- Upright hinge pin on which a whole underwater arm slews through 120°.
- It stands in two aluminium plates, each 25 mm thick with a 16 mm reamed hole, 90.4 mm apart. Datum: top of the upper plate.
- Between them the arm turns on two plain bushes of 16.05 mm bore, 17 mm long, centred 36.5 mm above and below the middle of the gap.
- Load: 4,540 N sideways from the slewing actuator, shared by the bushes, together with an overturning moment of 100 N m from arm and payload.
- It goes in from above, and must come out again from above after years in the sea.
- A heavy M8 washer, 21 × 4 mm, and an M8 × 16 screw close the lower end.
- Sea water to 300 m; 20 a year.

If the ends are free to tilt in the plates, each plate holds the pin at mid-thickness, 21.2 mm beyond a bush. The actuator's share bends it with 2,270 × 21.2 = 48 N m. The overturning moment puts 100 / 0.1154 = 867 N on each plate and adds 867 × 21.2 = 18 N m. On a 16 mm pin that makes about 167 MPa, under the 205 at which annealed 316 yields. So plain 316 bar will do, turned with a tailstock and blackened.

The shank is 15.95 mm thick and 140.2 long, 0.2 less than the stack, so the washer clamps on the plate and not on the pin. A 40 mm head, 4 mm thick, rests on the upper plate.

An M8 thread in the head takes a puller, and two 4.5 mm holes take a pin spanner to break the pin loose. Both end threads stop inside the plates' thickness, so the bent length between them is solid.

The part in FreeCAD (millimetres):

```python
"""Slew pin. z = 0 lies on the upper base plate."""

import FreeCAD as App
import Part
from FreeCAD import Vector

UP = Vector(0, 0, 1)
DOWN = Vector(0, 0, -1)
PITCH = {3: 0.5, 4: 0.7, 5: 0.8, 6: 1, 8: 1.25, 10: 1.5, 12: 1.75}
EDGE = 0.4  # lead-in on turned edges and reamed seats
PLAY = 0.05  # comes off each running shaft and spigot
BASE = 25
GAP = 90.4
SLEW_PIN = 16


def section(*points):
    """Half section (r, z) of a turned piece."""
    corners = [Vector(r, 0, z) for r, z in points]
    return Part.Face(Part.makePolygon(corners + corners[:1]))


def bore(shape, places, diameter, depth, way=UP):
    """Holes that open towards way."""
    return shape.cut([Part.makeCylinder(diameter / 2, depth, place, way * -1) for place in places])


def tapped(shape, places, thread, depth, way=UP):
    """A blind thread, drilled 2.5 pitches deeper."""
    pitch = PITCH[thread]
    shape = bore(shape, places, thread, depth, way)
    return bore(shape, places, round(thread - pitch + 0.01, 1), depth + 2.5 * pitch, way)


length, r = GAP + 2 * BASE - 0.2, (SLEW_PIN - PLAY) / 2
pin = section(
    (0, -length),
    (r - 0.8, -length),
    (r, -length + 0.8),
    (r, 0),
    (20 - EDGE, 0),
    (20, EDGE),
    (20, 4 - 1.5),
    (20 - 1.5, 4),
    (0, 4),
).revolve(Vector(0, 0, 0), UP, 360)
pin = tapped(pin, [Vector(0, 0, -length)], 8, 16, DOWN)
pin = tapped(pin, [Vector(0, 0, 4)], 8, 18)  # for drawing the pin; a screw keeps it clean
pin = bore(pin, [Vector(side * 12, 0, 4) for side in (-1, 1)], 4.5, 4)  # for a pin spanner

result = pin.removeSplitter()
Part.show(result)
```
